A push button on a leg prosthesis releases a rotary lock, and this part carries the push from the button to the sliding key. Everything lies on one radial line; distances are from the leg's axis.

The key has an M3 thread right through it, from 19 to 23 mm. A bronze guide with a 4 mm bore runs from 23.5 to 33.5 mm. The button has a 3.9 mm blind hole from 36.5 to 41.8 mm, and must stay on for good. All of it moves 3 mm inward when pressed, and a hub then stands at 15.8 mm.

The thumb pushes with up to 20 N, sometimes on the button's edge, 7.75 mm off centre. Sweat gets in. One a leg, 400 a year.

A push of 20 N on the button's edge bends the shank with 155 Nmm, or about 26 MPa at 3.92 mm diameter. Strength is easy, so wear and rust decide: hardened stainless 420, turned, with the shank ground.

The shank has 0.08 mm of play in its guide. The same diameter is 0.02 mm over the button's hole, so one ground size does both jobs, and 4.5 mm of it sits in the button.

At the inner end an M3 thread screws into the key until the shank's shoulder meets it at 23 mm. It goes in with thread locker: the pin can turn in its guide, so a thumb that twists the button could otherwise unscrew it and leave the key loose. A relief of 2.3 mm diameter behind the thread lets that shoulder seat. The thread ends at 19.1 mm, just inside the key, so nothing pokes out toward the hub when the button is pressed.

The part in build123d (millimetres):

```python
"""Lock pin."""

from build123d import *

FREE_PLAY = 0.08  # running fits, where a bush is pressed in or a bore is hardened
LOCK_PIN_D = 4
FINGER_T = 4
FINGER_R = 23
BUTTON_SEAT = 36.5
LOCK_M, LOCK_SHANK, LOCK_PIN_END, LOCK_PIN_TIP = 3, LOCK_PIN_D - FREE_PLAY, FINGER_R - FINGER_T + 0.1, BUTTON_SEAT + 4.5
LOCK_PIN = [(LOCK_M - 0.8, LOCK_PIN_END), (LOCK_M, LOCK_PIN_END + 0.4), (LOCK_M, FINGER_R), (LOCK_SHANK, FINGER_R), (LOCK_SHANK, LOCK_PIN_TIP - 0.5), (LOCK_SHANK - 0.4, LOCK_PIN_TIP)]
LOCK_PIN_RELIEF = (2.3, FINGER_R - 1.3, FINGER_R)
SIDE = Plane.XZ  # sketches of the side view; its normal points to -y


def turned(profile):
    """Half the section of a turned profile, closed along the axis."""
    points = [(d / 2, z, *arc) for d, z, *arc in profile]
    points = [(0, points[0][1])] * bool(points[0][0]) + points + [(0, points[-1][1])] * bool(points[-1][0])
    with BuildSketch(SIDE) as sketch:
        with BuildLine():
            for a, b in zip(points, points[1:] + points[:1]):
                RadiusArc(a[:2], b[:2], b[2]) if len(b) > 2 else Line(a[:2], b[:2])
        make_face()
    return sketch.sketch


def groove(d, z0, z1, outer):
    return SIDE * Face(Wire.make_polygon([(d / 2, z0), (outer / 2 + 1, z0), (outer / 2 + 1, z1), (d / 2, z1)]))


with BuildPart() as pin:
    revolve(turned(LOCK_PIN), Axis.Z)
    revolve(groove(*LOCK_PIN_RELIEF, LOCK_PIN_D), Axis.Z, mode=Mode.SUBTRACT)

result = pin.part
```
